The neck is the fixed nose of a robot's elbow. It encloses the forearm's roll reducer, carries the front bearing of the roll shaft and houses the turn stop. We make 1,500 a year.

From the elbow's face (z = 0, centred on the roll axis):
- Elbow face 82 × 78, M4 threads at (±31, ±29), a 3 mm pin at (36.5, 19.5) standing 3 proud.
- Reducer: flange 72 across to z = 6, screw heads to z = 9, body 56 across to z = 34. The roll shaft's flange, 52 across, turns in front of it, with screw heads to z = 41.
- Ball bearing 35 × 47 × 7, front face at z = 61. Radial load about 350 N, and up to 1,100 N in hard moves.
- The forearm turns at z = 62. Its 5 mm stop pin runs at radius 31, tip at z = 57.5, and stands at y = −31 at zero roll. It pushes a key 5 wide, 8 high and 30° long through ±41.6° from the +y side onto a 30° cushion at each end, with up to 580 N.
- A 3 mm gauge pin enters the front at x = 36.5.

A hollow block with a closed-in front suits a gravity die casting over a sand core. I use A356, machined at both ends and painted with the seats masked.

The section continues the elbow's 82 × 78 face, and the block is 61 mm long. A 72 mm bore centres it on the reducer's flange. The front has the bearing seat, bored 0.025 mm under 47 for a press fit, with a 2 mm shoulder behind it.

The stop needs two depths. A full ring groove 5.6 mm wide and 4 mm deep takes the pin. An arc of the same width, 8 mm deep, takes the key, and cushions in its lower half let the pin pass over them. The cavity's front corner is rounded to 8 mm, which leaves nearly 3 mm of metal behind the arc.

The four M4 screws go in from the front through 8 mm wells in the corners and clamp 6 mm at the elbow's face. Long wells let short screws do the work.

The model, in FreeCAD:

```python
"""Neck."""

import math
import FreeCAD as App
import Part
from FreeCAD import Vector

TRAVEL = {"J4": (-200, 200)}
OVERRUN = 2  # degrees from the end of a travel to its hard stop
DRAFT = 1
STOCK = 1.5
LEAD_IN = 0.5
SEAT_GRIP = 0.025  # a bearing's press seat is N6, not H7 like the other bores: at 47 mm, 0.012 to 0.028 under size
ORIGIN_PIN = 3
CLEARANCE = {4: 4.5}
COUNTERBORE = {4: 8}


def polar(r, angle, about=(0, 0)):
    return about[0] + r * math.cos(math.radians(angle)), about[1] + r * math.sin(math.radians(angle))


def pair(x, y):
    return (x, -y), (x, y)


def oblong(x, y, r, z):
    """The wire of a rounded rectangle, x and y being its half sizes."""
    corners = []
    for sx, sy, start in ((1, 1, 0), (-1, 1, 90), (-1, -1, 180), (1, -1, 270)):
        centre = (sx * (x - r), sy * (y - r))
        corners.append([Vector(*polar(r, start + turn, centre), z) for turn in (0, 45, 90)])
    edges = []
    for corner, following in zip(corners, corners[1:] + corners[:1]):
        edges += [Part.Arc(*corner).toShape(), Part.LineSegment(corner[2], following[0]).toShape()]
    return Part.Wire(edges)


def puck(r, z, height, edge):
    """A circle raised with draft, its top edge rounded."""
    body = Part.makeCone(r, r - height * math.tan(math.radians(DRAFT)), height, Vector(0, 0, z))
    rim = [e for e in body.Edges if abs(e.CenterOfMass.z - (z + height)) < 1e-6]
    return body.makeFillet(edge, rim)


def rod(d, z0, z1, x=0, y=0):
    return Part.makeCylinder(d / 2, z1 - z0, Vector(x, y, z0))


def cone(d0, d1, z0, z1):
    return Part.makeCone(d0 / 2, d1 / 2, z1 - z0, Vector(0, 0, z0))


def arc_slot(r, start, end, width, z):
    """The face of a slot with round ends along an arc."""
    def arc(*points):
        return Part.Arc(*[Vector(x, y, z) for x, y in points]).toShape()

    middle = (start + end) / 2
    outer, inner = r + width / 2, r - width / 2
    return Part.Face(Part.Wire([
        arc(polar(outer, start), polar(outer, middle), polar(outer, end)),
        arc(polar(outer, end), polar(width / 2, end + 90, polar(r, end)), polar(inner, end)),
        arc(polar(inner, end), polar(inner, middle), polar(inner, start)),
        arc(polar(inner, start), polar(width / 2, start - 90, polar(r, start)), polar(outer, start)),
    ]))


RED4_FLANGE, RED4_BODY = 72, 56
MID = (35, 47, 7)  # bore, outside, width

ELBOW_HALF = 41
ELBOW_FACE = -54
NECK_END = -115
NECK_HALF = 39
ELBOW_EDGE = 9
NECK_SCREWS = pair(-31, 29) + pair(31, 29)
NECK_SCREW_D, NECK_GRIP = 4, 6
NECK_L = ELBOW_FACE - NECK_END
NECK_DOWEL = (36.5, 19.5)  # keeps the neck's origin hole where it was when J4 was mastered
DOWEL_D, DOWEL_PROUD = 3, 3
NECK_NOSE = MID[2] + 2
J4_ORIGIN_Y = 36.5


def neck_skin():
    sections = []
    for z in (0, NECK_L):
        inset = (z + STOCK) * math.tan(math.radians(DRAFT))
        sections.append(oblong(ELBOW_HALF - inset, NECK_HALF - inset, ELBOW_EDGE - inset, z))
    return Part.makeLoft(sections, True, True)


def neck_room():
    low = NECK_GRIP + 1
    return [
        puck(RED4_FLANGE / 2 + 0.2, low, 6, 2),
        puck(RED4_BODY / 2 + 3, low, NECK_L - NECK_NOSE - low, 8),
        rod(MID[1] - 4, 0, NECK_L),
    ]


def neck_cuts():
    seat = MID[1] - SEAT_GRIP
    cuts = [
        # reducer pilot
        rod(RED4_FLANGE, 0, NECK_GRIP + 1),
        cone(RED4_FLANGE + 2 * LEAD_IN, RED4_FLANGE, 0, LEAD_IN),
        # bearing seat
        rod(seat, NECK_L - MID[2], NECK_L),
        cone(seat, seat + 2 * LEAD_IN, NECK_L - LEAD_IN, NECK_L),
    ]
    for x, y in NECK_SCREWS:
        cuts.append(rod(COUNTERBORE[NECK_SCREW_D], NECK_GRIP, NECK_L, x, y))
        cuts.append(rod(CLEARANCE[NECK_SCREW_D], 0, NECK_GRIP, x, y))
    cuts.append(rod(DOWEL_D, 0, DOWEL_PROUD + 0.5, *NECK_DOWEL))
    # with an axis at zero, a gauge pin passes the origin hole in one link into that in the next
    cuts.append(rod(ORIGIN_PIN, NECK_L - 5, NECK_L, J4_ORIGIN_Y))
    return cuts


def stop_grooves():
    """The ways of a turn stop's pin and key: a hardened pin runs in a ring groove in the front face,
    and pushes a key along an arc of twice the depth onto a rubber cushion."""
    r, pin, deep = 31, 5, 4
    key, cushion = 30, 30  # degrees
    way = pin + 0.6
    # how far the key goes each way
    swing = TRAVEL["J4"][1] + OVERRUN - 180 + math.degrees(math.asin(pin / 2 / r)) + key / 2
    # the angle of the arc's end
    end = swing + key / 2 + math.degrees(math.asin(way / 2 / r)) + cushion
    ring_groove = rod(2 * r + way, NECK_L - deep, NECK_L).cut(rod(2 * r - way, NECK_L - deep, NECK_L))
    arc = arc_slot(r, 90 - end, 90 + end, way, NECK_L - 2 * deep).extrude(Vector(0, 0, 2 * deep))
    return [ring_groove, arc]


neck = neck_skin()
for tool in neck_room() + neck_cuts() + stop_grooves():
    neck = neck.cut(tool)

result = neck.removeSplitter()
Part.show(result)
```
